Hollow rotor shaft for a robot joint. It turns at up to 3790 rpm and passes 3.7 N m at peak. A cable tube 20 mm across runs through it and must not touch.

Positions in mm from the reducer end:

- 0 to 10: the reducer's wave generator, bore 24.04 mm with one flat, bonded.
- 17 to 21: lip of a shaft seal for 25 mm, which holds the reducer's grease back.
- 23 to 30: ball bearing 25 x 37 x 7, which fixes the shaft both ways.
- 35 to 60: motor rotor, bore 28.5 mm, bonded.
- 65 to 72: a second such bearing, pushed toward the reducer by a spring.
- 79 to 100: brake hub and encoder ring, bores and bond as for the wave generator.

The rotor goes on from the reducer end. Three per arm; 300 a year.

The cable tube and the 25 mm bearings leave little wall. A 21 mm bore clears the tube by 0.5 mm all round and leaves 2 mm at the bearings, 1.5 mm at the 24 mm ends and 1 mm under the flats. Even there, 3.7 N m gives only about 5 MPa in shear. Steel is needed for the running surfaces.

The shaft is turned from C45 and drilled, and its flats are milled. The seal's lip rubs at 5 m/s, so its track is hardened and ground, like the bearing seats.

Diameters rise from the reducer end to a 34 mm collar: 24 mm, then 25 mm for seal track and bearing, then 28.4 mm for the rotor. The rotor stops at the collar with a 0.05 mm glue line. The first bearing sits between a shoulder and a snap ring groove. The second rests on a 28.5 mm shoulder that touches its inner ring only.

CAD program (build123d, mm):

```python
"""Large motor shaft. Its reducer end lies at z = -53, and z runs toward the brake."""

from types import SimpleNamespace
from build123d import *

BOND = 0.05  # glue line
PCB = 1.6
RUNNING_GAP = 0.5
LARGE = SimpleNamespace(
    name="Large", radius=58, wall=4, mouth=-68, blend=5,
    port=75.5, port_room=46, band=12, neck=56.5, spigot=51.5, spigot_length=11, recess=42.5, link_screw=4, link_screws=10,
    top=83, seam=42, slant=20, crown=53.5, crown_edge=11, bead=6, cap_screw=3, cap_circle=48.5, cap_angle=-30, cap_boss=4.5, cap_grip=8,
    gear=55, gear_face=-53.5, gear_back=-36, gear_screw=4, gear_screws=12, gear_circle=51, gear_thread=9.5,  # size 25 hat-type reducer
    ring=42.5, output_face=-62, output_screws=16, output_circle=38.5, cup=30, cup_end=-58, cam=(-57, -43), v_ring=(4, 6),
    plate_flange=4, plate_hub=22.5, hub_end=-19.5, seal=16, seal_width=4, race=18.5, race_split=14.4, race_width=7,
    front_bearing=-30, rear_bearing=12, shaft=12.5, shaft_bore=10.5, rotor_seat=14.25,
    stator=38, air_gap=22.5, stack=(-18, 7), winding=4, sleeve=42, shelf=-17, web=22, phase=2.7, lead_circle=35,
    brake=33, brake_top=42, brake_screw=3, brake_circle=30, disc=26.5, speed_ring=20,
    pillar_screw=3, pillar_circle=37.5, pillar_thread=5, pillar=28, upper_pillar=12, board=43, board_flat=40,
    tube=10, tube_wall=2, keyway=0.6, tube_race=13.5, tube_split=11.3, angle_ring=17, reader=22,
    port_plug=29.5, tube_plug=29, data_plug=11, motor_plug=38, motor_plug_under=True, brake_plug=39, reader_plug=29, wire=2.6)
SMALL = SimpleNamespace(
    name="Small", radius=38, wall=3.5, mouth=-48, blend=3,
    port=51.5, port_room=27, band=10, neck=36.5, spigot=33, spigot_length=9, recess=26.5, link_screw=3, link_screws=8,
    top=68, seam=29, slant=22, crown=35.5, crown_edge=8, bead=5, cap_screw=2.5, cap_circle=31, cap_angle=60, cap_boss=3.5, cap_grip=8,
    gear=35, gear_face=-35.5, gear_back=-25, gear_screw=3, gear_screws=8, gear_circle=32, gear_thread=7.5,  # size 14 hat-type reducer
    ring=25, output_face=-43.5, output_screws=8, output_circle=22, cup=17.5, cup_end=-40, cam=(-39.5, -30), v_ring=(3, 4.5),
    plate_flange=3, plate_hub=15.5, hub_end=-12.5, seal=11.5, seal_width=3, race=13, race_split=9.95, race_width=5,
    front_bearing=-20, rear_bearing=7, shaft=8.5, shaft_bore=6.5, rotor_seat=9.75,
    stator=25, air_gap=14.5, stack=(-11, 2), winding=3, sleeve=28.5, shelf=-10, web=15, phase=1.5, lead_circle=21.7,
    brake=19.5, brake_top=27, brake_screw=2, brake_circle=17, disc=14.5, speed_ring=13,
    pillar_screw=2.5, pillar_circle=23.5, pillar_thread=4.5, pillar=20, upper_pillar=10, board=31, board_flat=26,
    tube=6, tube_wall=1, keyway=0.4, tube_race=9, tube_split=7, angle_ring=10, reader=14,
    port_plug=19.5, tube_plug=20.5, data_plug=7.2, motor_plug=23, motor_plug_under=False, brake_plug=25, reader_plug=21, wire=1.6)
SHAFT_STEP = 0.5
SHAFT_FLAT = 0.5
RETAINER = 6
SNAP_RING, GROOVE = (1.75, 1.2), (0.5, 1.3)  # across, along
ANGLE_RING_T = 3.5
for j in (LARGE, SMALL):
    j.joint = j.mouth - RUNNING_GAP  # where the next link begins
    j.screw_depth = j.band / 2  # of the radial screws, from the neck's end
    j.plate_seat, j.relief = j.gear_back + j.plate_flange, (j.cup - 1, j.ring + 0.5)
    j.board_z = j.web + j.pillar
    j.retainer_z = j.board_z + PCB + j.upper_pillar
    j.pilot_top, j.ring_top = j.cup_end - 1, j.retainer_z - 3.6
    j.shaft_start, j.shaft_end = j.pilot_top + j.v_ring[1], j.board_z - 3
    j.tube_start, j.tube_end = j.mouth + 1.5, j.retainer_z + RETAINER
    j.ring_seat = j.ring_top - ANGLE_RING_T
    j.tube_groove = j.tube - j.tube_wall / 4, j.ring_seat - SNAP_RING[1], j.ring_seat - SNAP_RING[1] + GROOVE[1]
    j.shaft_groove = j.shaft - GROOVE[0], j.front_bearing - GROOVE[1], j.front_bearing
    j.plate_groove = j.race + GROOVE[0], j.front_bearing + j.race_width, j.front_bearing + j.race_width + GROOVE[1]


def outline(corners, plane=Plane.XY):
    """A sketch through corners (x, y) or (x, y, size): a positive size rounds the corner, a negative one chamfers it."""
    with BuildSketch(plane) as sketch:
        Polygon(*[c[:2] for c in corners], align=None)
        for x, y, size in (c for c in corners if len(c) > 2):
            corner = sketch.vertices().sort_by_distance((x, y, 0))[0]
            fillet(corner, size) if size > 0 else chamfer(corner, -size)
    return sketch.sketch


def half_section(*corners):
    """Corners (radius, z) of a round piece, ready to revolve about z."""
    return outline(corners, Plane.XZ)


def ring(inner, outer, z0, z1, mode=Mode.ADD):
    revolve(half_section((inner, z0), (outer, z0), (outer, z1), (inner, z1)), Axis.Z, mode=mode)


def block(x, y, z, radius=0, along=Axis.Z, mode=Mode.ADD):
    """A box between (from, to) on each axis, with its edges along one axis rounded."""
    with BuildPart(mode=Mode.PRIVATE) as box:
        with Locations(Pos(*(sum(span) / 2 for span in (x, y, z)))):
            Box(*(abs(b - a) for a, b in (x, y, z)))
        if radius:
            fillet(box.edges().filter_by(along), radius)
    add(box.part, mode=mode)


def about(size, middle=0):
    return middle - size / 2, middle + size / 2


def shaft_flats(j):
    """The stretches of the shaft whose flat drives the wave generator, and the brake and encoder."""
    return (j.shaft_start, j.cam[1]), (j.web + 4, j.shaft_end)


j = LARGE

end, inner, collar = j.shaft - SHAFT_STEP, j.front_bearing + j.race_width, j.stack[1]
with BuildPart() as shaft:
    revolve(half_section((j.shaft_bore, j.shaft_start), (end, j.shaft_start, -0.3), (end, j.cam[1]), (j.shaft, j.cam[1], -0.3), (j.shaft, inner), (j.rotor_seat - BOND, inner, -0.3),
                         (j.rotor_seat - BOND, collar), (j.race - 1.5, collar, -0.3), (j.race - 1.5, j.rear_bearing - 0.5, -0.3), (j.rotor_seat, j.rear_bearing - 0.5), (j.rotor_seat, j.rear_bearing), (j.shaft, j.rear_bearing),
                         (j.shaft, j.web - 1, -0.3), (end, j.web - 1), (end, j.shaft_end, -0.3), (j.shaft_bore, j.shaft_end)), Axis.Z)
    ring(j.shaft_groove[0], j.shaft, *j.shaft_groove[1:], Mode.SUBTRACT)
    for stretch in shaft_flats(j):
        block((end - SHAFT_FLAT, end + 1), about(2 * end), stretch, mode=Mode.SUBTRACT)

result = shaft.part
```
